Each end of an outdoor switchgear cabinet needs a wall to fill the 1800 mm between two corner posts 1415 mm high, at -30 to +40 °C and against people who pry at it. Measured inward from the wall's outer face, a 10 mm thick roof rail stands on its top from -2.25 to 7.75 mm, two clamps press its foot to the pad from 10 to 40 mm, at 200 and 1600 mm from the front post, and two base beams end at 45 mm. A 1600 x 60 mm stiffener lies across the inner face at mid-height, and on one of the two walls a pair of equipment rails ends there too, 410 and 1190 mm above the pad, with up to 470 N each; 240 walls are needed a year.

The wall is one sheet, 1800 x 1415 mm, with only its top and bottom edges folded in. At 240 a year a press tool this large would not pay, so the blank is laser-cut and bent on a brake from 2.75 mm galvanised sheet.

Both flanges are 40 mm deep. At the foot, the bend ends 5.75 mm from the outer face, so the clamps bear on flat metal over their full 30 mm. The flange still stops 5 mm short of the base beams. At the top, the fold stiffens the edge and gives the roof rail something to be welded to.

The upright edges stay plain, because they butt against the posts and are welded there. The stiffener and equipment rails are welded to the inner face, so the sheet needs no holes, and nothing on the outside can be undone or probed.

CAD program (CadQuery, mm):

```python
"""Side panel."""

import cadquery as cq

SHEET = 2.75  # 12-gauge galvanised
BEND_R = 3
CAB_D = 1900
WALL_H = 1415
POST_D = 50
PANEL_FLANGE = 40

length = CAB_D - 2 * POST_D
height = WALL_H
flange = PANEL_FLANGE

inside = (
    cq.Workplane("YZ", origin=(0, SHEET, SHEET))
    .rect(flange - SHEET, height - 2 * SHEET, centered=False)
    .extrude(length)
    .edges("|X")
    .edges("<Y")
    .fillet(BEND_R)
)

channel = (
    cq.Workplane("YZ")
    .rect(flange, height, centered=False)
    .extrude(length)
    .edges("|X")
    .edges("<Y")
    .fillet(BEND_R + SHEET)
    .cut(inside)
)

result = channel
```
